Three moving plates in a switch mechanism each need a post for the hook of a tension spring. One design should serve all three. Every plate is 3 mm steel.

| Plate | Spring's centreline above the plate | Room behind the plate | Wire |
|---|---|---|---|
| Throw lever | 1.65 mm | 8.5 mm | 3 mm |
| Interlock lever | 5 mm | 4 mm | 0.8 mm |
| Cover latch | 6 mm | 4 mm | 0.8 mm |

- The throw lever's spring pulls with up to 325 N, the other two only lightly.
- The hooks must not slip off while the plates swing, for 10,000 operations.
- The posts stay in the plates for good. Greased, indoors.
- Three go into each switch: 9,000 a year.

The three springs run at different heights, so the pin is made to be pressed in to different depths. It is 5 mm in diameter and 12 mm long, with the middle of its neck 9 mm from the foot. In the latch the foot is flush with the back of the plate: 3 + 6 = 9 mm. In the interlock lever it stands out 1 mm behind, and in the throw lever 4.35 mm, all within the room there.

The shank is knurled up to the neck, so it grips a 4.9 mm hole at any of these depths.

The neck is 3.3 mm long, to take the 3 mm wire, and 3.8 mm thick. In the throw lever it starts right at the plate's face, which keeps the bending short: 325 x 1.65 / (π x 3.8³ / 32) = 100 MPa. The full diameter beyond the neck keeps the hook on.

Free-cutting steel suits a small turned part at 9,000 a year, and that stress is well within it.

The model, in CadQuery:

```python
"""Spring pin."""

import cadquery as cq

PIN_D = 5
NECK = (3.8, 3.3)
SPRING_PIN = 9


def turned(*profile):
    """A round piece from its (radius, height) corners."""
    return cq.Workplane("XZ").polyline(profile).close().revolve(360, (0, 0, 0), (0, 1, 0))


reach = SPRING_PIN

r, neck, low, high, end = PIN_D / 2, NECK[0] / 2, reach - NECK[1] / 2, reach + NECK[1] / 2, reach + 3

result = turned((0, 0), (r, 0), (r, low), (neck, low), (neck, high), (r, high), (r, end), (0, end))
```
